- Leads garnet from a hose into the side of a waterjet cutting head. Suction inside reaches 0.7 bar, and false air must stay out.
- Datum: the 16.7 mm spot face on the head's body. Depths go inward.
- Port: 5/16-32 UNEF, 7.6 mm deep, then a 5 mm guide hole.
- The mixing chamber has a 5 mm seat with its floor at 10.8 mm and a 3.2 mm hole beyond. The connector must enter this seat and hold the chamber in place, with gaps smaller than a 0.18 mm grain.
- Hose: 4.76 mm outside, 3.2 mm inside, pushed in by hand.
- O-rings available: 10.77 by 2.62 mm and 4.47 by 1.78 mm.
- Outward room: 34 mm. A 150 N sideways knock can hit the outer end.
- Screwed in by hand, among wet slurry; 3,000 needed yearly.

A hand-tightened, wet, round piece suits free-cutting 303 stainless, turned from bar with a knurled grip of 17.5 by 21.5 mm.

A 10.8 mm collar seats metal to metal on the spot face. It is 2.2 mm high, so the 2.62 mm O-ring around it is squeezed 16% however hard the user turns. The second O-ring sits in a 7.7 mm groove and is squeezed 17% on the hose, which ends against a step 19 mm in.

The spigot is 4.9 mm across and reaches 10.7 mm, leaving gaps of 0.05 mm around and 0.1 mm at the end. A 3.2 mm bore continues the hose's own.

The weakest section is the stud's 6.85 mm relief. The knock acts 27.7 mm from its far end: 150 × 27.7 / 30 mm³ = 138 MPa, against about 240 MPa yield.

The part in CadQuery (millimetres):

```python
"""Inlet connector. Origin: middle of the face that seats on the body; the hose comes from +Z. The grip carries a diamond knurl."""

from math import pi, radians, tan
import cadquery as cq

INCH = 25.4
PORT_THREAD = INCH * 5 / 16
KNURL_DEPTH, KNURL_ANGLE, KNURL_LAND = 0.3, 30, 0.1
GARNET_BORE = 3.2
SPIGOT_SEAT_D, SPIGOT_SEAT_X, SPIGOT_PLAY = 5, 2.4, 0.1  # the play is less than a grain of garnet
SPOT_X = 13.2
GRIP_D, GRIP_L, GRIP_CHAMFER, GRIP_TEETH = 17.5, 21.5, 0.8, 40
SHOULDER_D, SHOULDER_L = 15.9, 2.8
COLLAR_D, COLLAR_L = 10.8, 2.2  # seat of the port O-ring
STUD_L, STUD_RELIEF_D, STUD_RELIEF_W = 6.4, 6.85, 1.2
SPIGOT_LEAD = 0.1
HOSE_BORE, HOSE_DEPTH, HOSE_MOUTH = 4.9, 19, 6.5  # push-in socket for hose 3/16 in outside, 1/8 in inside
GLAND_D, GLAND_W, GLAND_DEPTH = 7.7, 2.4, 3
CONNECTOR_L = COLLAR_L + SHOULDER_L + GRIP_L
SPIGOT_D = SPIGOT_SEAT_D - SPIGOT_PLAY
SPIGOT_REACH = SPOT_X - SPIGOT_SEAT_X - SPIGOT_PLAY


def half_section(*corners):
    """The face between the Z axis and a run of (diameter, z) corners."""
    points = [(0, corners[0][1]), *[(d / 2, z) for d, z in corners], (0, corners[-1][1])]
    return cq.Workplane("XZ").polyline(points).close()


def knurl_teeth(d, teeth, low, high):
    """The staggered rows of pyramids that stand on a knurled band."""
    pitch = pi * (d - 2 * KNURL_DEPTH) / teeth
    rows = round(2 * (high - low) * tan(radians(KNURL_ANGLE)) / pitch)
    step = (high - low) / rows

    def diamond(width):
        height = 2 * step * width / pitch
        return [(width / 2, 0), (0, height / 2), (-width / 2, 0), (0, -height / 2)]

    depth = KNURL_DEPTH + KNURL_LAND / 2
    tooth = (
        cq.Workplane("YZ", origin=(d / 2 - depth, 0, 0))
        .polyline(diamond(pitch - KNURL_LAND)).close()
        .workplane(offset=depth)
        .polyline(diamond(KNURL_LAND)).close()
        .loft(ruled=True)
        .val()
    )
    return cq.Workplane("XY").newObject([
        tooth.moved(cq.Location((0, 0, low + row * step), (0, 0, (n + row / 2) * 360 / teeth)))
        for row in range(1, rows) for n in range(teeth)
    ])


grip = COLLAR_L + SHOULDER_L
gland = CONNECTOR_L - GLAND_DEPTH
root_d = GRIP_D - 2 * KNURL_DEPTH
root_chamfer = GRIP_CHAMFER - KNURL_DEPTH

connector = half_section(
    (COLLAR_D, 0), (COLLAR_D, COLLAR_L), (SHOULDER_D, COLLAR_L), (SHOULDER_D, grip),
    (root_d, grip + root_chamfer), (root_d, CONNECTOR_L - root_chamfer), (SHOULDER_D, CONNECTOR_L),
).revolve()

# Threaded stud, and the spigot that leads the garnet into the chamber
stud = half_section(
    (STUD_RELIEF_D, 0), (STUD_RELIEF_D, -STUD_RELIEF_W), (PORT_THREAD, -STUD_RELIEF_W),
    (PORT_THREAD, (PORT_THREAD - STUD_RELIEF_D) / 2 - STUD_L), (STUD_RELIEF_D, -STUD_L),
).revolve()
spigot = half_section(
    (SPIGOT_D, -STUD_L), (SPIGOT_D, SPIGOT_LEAD - SPIGOT_REACH), (SPIGOT_D - 2 * SPIGOT_LEAD, -SPIGOT_REACH),
).revolve()
connector = connector.union(stud).union(spigot)

# Hose socket with its stop and O-ring groove
connector = connector.faces(">Z").workplane().cskHole(HOSE_BORE, HOSE_MOUTH, 90, HOSE_DEPTH)
connector = connector.cut(half_section((GLAND_D, gland), (GLAND_D, gland - GLAND_W)).revolve())
connector = connector.faces(">Z").workplane().hole(GARNET_BORE)

result = connector.union(knurl_teeth(GRIP_D, GRIP_TEETH, grip + GRIP_CHAMFER, CONNECTOR_L - GRIP_CHAMFER))
```
